Two of these carry the spring unit of a robot arm, one on each side, so that it can swing in a cradle. Distances are outward from the boss on the unit's housing.

- Boss: 110 mm face, 55 mm bore 21 deep, eight M8 threads on a 78 mm circle.
- Ball bearing in the cradle: 45 × 100 mm, from 26.8 to 51.8.
- Shaft seal: 60 × 100 × 10 mm, from 16.3 to 26.3.
- The unit already hangs in the cradle when this part goes in from outside, through the cradle's 100 mm bearing bore.
- Load: 20.7 kN across the axis at the bearing, rising and falling with every stroke; slow swinging.
- It must come out again on site after years in grease.
- Yearly need: 2,000.

It has to enter through a 100 mm bore, which caps the flange at 98 mm. That is enough for the eight M8 screws, whose heads sink into counterbores, because the seal starts 1.3 mm beyond the 15 mm flange.

The load acts 39.3 mm from the boss: 20.7 kN × 39.3 mm = 810 Nm. Eight screws at 20 kN press the flange on with about 35 MPa, and the moment takes off 11, so the joint never opens and the screws feel little of the cycling. A 54.96 mm pilot carries the side load.

From the flange it steps to 60 mm for the seal and 45.01 for a light press in the bearing. Bending at the 45 mm step is only 20.7 kN × 12.5 mm / 8,950 mm³ = 29 MPa. I turn it from 42CrMo4 bar and grind the running seats. An M16 thread in the end takes a puller.

The part in CadQuery (millimetres):

```python
"""Trunnion pin. Its flange passes through the cradle's bore. Eight screws at 20 kN press it on with 35 MPa, of which the pull's 810 N m take off 11."""

import cadquery as cq

LEAD_IN = 0.8
PLAY = 0.04  # of a pilot in its bore, off the shaft
LIGHT = 0.01  # press fit of a deep groove bearing's inner ring, k5
PITCH = {16: 2}
TAP_DRILL = {16: 14}
CLEARANCE = {8: 9}

BEARING_BORE, BEARING_WIDE = 45, 25  # deep groove ball bearing 6309 C3
CRADLE_SEAL = (60, 100, 10)
CRADLE_OUT = 220
TRUNNION_FACE = 160
TRUNNION_PILOT, TRUNNION_FLANGE, TRUNNION_FLANGE_T, TRUNNION_CIRCLE = 55, 98, 15, 78

CAP_SPIGOT, CRADLE_FLOAT = 8, 0.2
PIN_COLLAR = CRADLE_OUT - TRUNNION_FACE - CAP_SPIGOT - CRADLE_FLOAT - BEARING_WIDE
PIN_TOP = PIN_COLLAR + BEARING_WIDE - 1

# flange, seal collar, bearing seat and pilot
pin = (
    cq.Workplane("XY")
    .circle(TRUNNION_FLANGE / 2).extrude(TRUNNION_FLANGE_T)
    .edges("%CIRCLE").chamfer(LEAD_IN)
    .faces(">Z").workplane()
    .circle(CRADLE_SEAL[0] / 2).extrude(PIN_COLLAR - TRUNNION_FLANGE_T)
    .faces(">Z").edges().chamfer(LEAD_IN)
    .faces(">Z").workplane()
    .circle((BEARING_BORE + LIGHT) / 2).extrude(PIN_TOP - PIN_COLLAR)
    .faces(">Z").edges().chamfer(LEAD_IN)
    .faces("<Z").workplane()
    .circle((TRUNNION_PILOT - PLAY) / 2).extrude(14)
    .faces("<Z").edges().chamfer(LEAD_IN)
)

# flange screws
pin = (
    pin.copyWorkplane(cq.Workplane("XY", origin=(0, 0, TRUNNION_FLANGE_T)))
    .polarArray(TRUNNION_CIRCLE / 2, 22.5, 360, 8)
    .cboreHole(CLEARANCE[8], 14, 8)
)

# puller
size, depth = 16, 24
core = TAP_DRILL[size] / 2
end = depth + 2 * PITCH[size]
puller = (
    cq.Workplane("XZ", origin=(0, 0, PIN_TOP))
    .polyline([(0, 1), (size / 2, 1), (size / 2, -depth), (core, -depth), (core, -end), (0, -end - 0.6 * core)])
    .close()
    .revolve(360, (0, 0), (0, 1))
)

result = pin.cut(puller)
```
